The two posts of a gantry robot's side frame need a link between them, high enough for a pallet truck to pass below. It stiffens the frame when the bridge above brakes.

- A flange plate is welded to each end, with its inner face 810 mm from the middle of the beam.
- Each flange is 116 mm wide and 180 mm high, centred on the beam. A 20 mm hole in its middle lets the beam breathe while it is welded shut.
- Four M10 socket screws hold each flange to its post, at 36 mm to either side and 70 mm above and below the centre. Their 16 mm heads lie on the beam's side and need room for a key.
- Load: a braking push of 2,750 N along the frame, shared by two posts, which bends each end of the beam with about 1.3 kN m.
- Indoor use, painted with the flanges on.
- 60 a year.

The screws limit the height. Their heads begin 62 mm above and below the centre, so a 100 mm tube leaves 12 mm for weld and key. On the 116 mm wide flange it leaves 8 mm at each side for a fillet weld.

With a 4 mm wall, 1.3 kN m gives about 29 MPa, far below what S235 yields at. A square hollow section also leaves no open edges above the passage.

The piece is sawn square to 1,620 mm and has no holes of its own. Everything that must line up with the posts is in the flanges, whose screw holes are drilled in a jig after welding.

The part in build123d (millimetres):

```python
"""Tie beam. It lies along y about its middle, with its top at z = 0; the centre that the brief measures from is at z = -50."""

from typing import NamedTuple
from build123d import *

RIGHT, LEFT = (1, 0, 0), (-1, 0, 0)
BACK = (0, 1, 0)


class Tube(NamedTuple):
    width: float
    height: float
    wall: float
    corner: float


COUNTERBORE = {4: 8, 5: 10, 6: 11, 8: 15}
POST_PITCH = 1800
POST = Tube(140, 140, 6, 12)
TIE = Tube(100, 100, 4, 8)
TIE_FLANGE = (116, 180, 12)
TIE_PAD = 8  # thickness of a plate welded to each post, which the flange lies on; with the post's wall it gives the screws their length of thread
TIE_LENGTH = POST_PITCH - POST.height - 2 * (TIE_PAD + TIE_FLANGE[2])


def drill(holes):
    """Hole features, in the part that is being built."""
    for h in holes.values():
        with Locations(*[Plane(p, z_dir=-Vector(h.into)) for p in h.at]):
            if h.kind == "sunk":
                CounterBoreHole(h.diameter / 2, COUNTERBORE[h.size] / 2, h.sink, h.depth)
            else:
                Hole(h.diameter / 2, h.depth)
            if h.drill_depth > h.depth:
                Hole(h.core / 2, h.drill_depth)


size = TIE
length = TIE_LENGTH
axis = "Y"
holes = None

start = {"Z": Plane.XY, "X": Plane((-length / 2, 0, -size.height / 2), BACK, RIGHT), "Y": Plane((0, -length / 2, -size.height / 2), LEFT, BACK)}[axis]
with BuildPart() as piece:
    with BuildSketch(start):
        RectangleRounded(size.width, size.height, size.corner)
        RectangleRounded(size.width - 2 * size.wall, size.height - 2 * size.wall, size.corner - size.wall, mode=Mode.SUBTRACT)
    extrude(amount=length)
    drill(holes or {})

result = piece.part
```
